Both arms of a robot's wrist fork are milled aluminium troughs, one full of greased gears, the other holding a cable loop. Each needs a lid, so we want 40 a year, all alike.

With the wrist axis as datum and y toward the tool, the trough's rim is 90 mm wide. It ends in a 45 mm radius round the axis and runs back to y = −240, where its corners have a 5 mm radius. The rim is a flat land 7 mm wide, but only 2 mm along y = −240, with 13 mm of solid metal under it, free for threads.

The gears turn 1.1 mm below the rim. Two of them, idlers at y = −69 and −137, run on needle bearings that don't hold them endwise; their fixed stubs end 1 mm below the rim. Somebody may lean on the lid, or the arm may press it against a door frame: allow 500 N in the middle. Grease must stay in and hose water out; the joint gets liquid sealant.

Flat lid, flat rim: laser-cut 5052-H32 sheet with the trough's own outline, tumbled to take off the sharp edges and powder coated.

The gap to the gears sets the thickness. The sheet spans 76 mm between the lands, and 500 N in the middle bows a 3 mm sheet by about 0.3 mm. At 2 mm it would be nearly 1 mm, too near the gears' 1.1.

On bare stubs, nothing but the lid stops the two idlers from sliding outward: when it faces down, they drop 1.1 mm and rub on its coating. So the stubs' designer is asked for a steel disc on each, 36 mm across and 0.5 mm thick, bonded to its end once the gear is on. That leaves 0.5 mm under the lid: more than the 0.3 mm that this sheet bows, but only about half of what a 2 mm sheet would.

The land is only 7 mm wide, so the screws are M3, whose 5.7 mm button heads stay inside the outline. Eleven of them run along the middle of the land, 3.5 mm from the edge and at most 58 apart on the long sides, with one at the round end. That keeps the sealant pressed along the sides. Across the straight end, 83 mm between screws, only the sheet's stiffness does so, which is to be tested. The pattern is symmetrical, so one lid fits both arms of the fork.

CAD program (build123d, mm):

```python
"""Tine cover."""

import math
from build123d import *

FORK_TOP = -240
TINE_R = 45
COVER_T = 3
TINE_COVER_SCREWS = [(x, z) for x in (-41.5, 41.5) for z in (-228, -170, -112, -54, 0)] + [(0, 41.5)]
CLEAR = {3: 3.4, 4: 4.5, 5: 5.5, 6: 6.6, 8: 9, 10: 11}
DOWN = (Align.CENTER, Align.CENTER, Align.MAX)


def profile(points, plane=Plane.XY):
    """A face through corner points. A third number rounds that corner or, if negative, chamfers it."""
    spots, corners = [Vector(p[0], p[1]) for p in points], []
    for k, p in enumerate(points):
        here, size = spots[k], p[2] if len(p) > 2 else 0
        back, on = (spots[k - 1] - here).normalized(), (spots[(k + 1) % len(spots)] - here).normalized()
        half = math.radians(back.get_angle(on)) / 2
        leg = size / math.tan(half) if size > 0 else -size
        middle = here + (back + on).normalized() * (size / math.sin(half) - size) if size > 0 else None
        corners.append((here + back * leg, middle, here + on * leg))
    edges = []
    for (a, middle, b), following in zip(corners, corners[1:] + corners[:1]):
        if (a - b).length > 1e-6:
            edges.append(Edge.make_three_point_arc(a, middle, b) if middle else Edge.make_line(a, b))
        if (b - following[0]).length > 1e-6:
            edges.append(Edge.make_line(b, following[0]))
    return plane * Face(Wire(edges))


def both_sides(half):
    """An outline from its half at +x."""
    return half + [(-p[0], *p[1:]) for p in reversed(half)]


def pad(points, start, end, plane=Plane.XY, mode=Mode.ADD):
    extrude(profile(points, plane.offset(start)), amount=end - start, dir=plane.z_dir, mode=mode)


def top(z, spots=((0, 0),)):
    """Seats for holes and screws; a seat's z points out of the metal."""
    return [Pos(x, y, z) for x, y in spots]


def drill(seats, d, depth):
    with Locations(*seats):
        Cylinder(d / 2, depth, align=DOWN, mode=Mode.SUBTRACT)


def tine_outline(inset=0):
    return both_sides([(TINE_R - inset, FORK_TOP + inset * 0.3, 9 if inset else 5), (TINE_R - inset, TINE_R - inset, TINE_R - inset)])


with BuildPart() as cover:
    pad(tine_outline(), 0, COVER_T)
    drill(top(COVER_T, TINE_COVER_SCREWS), CLEAR[3], COVER_T)

result = cover.part
```
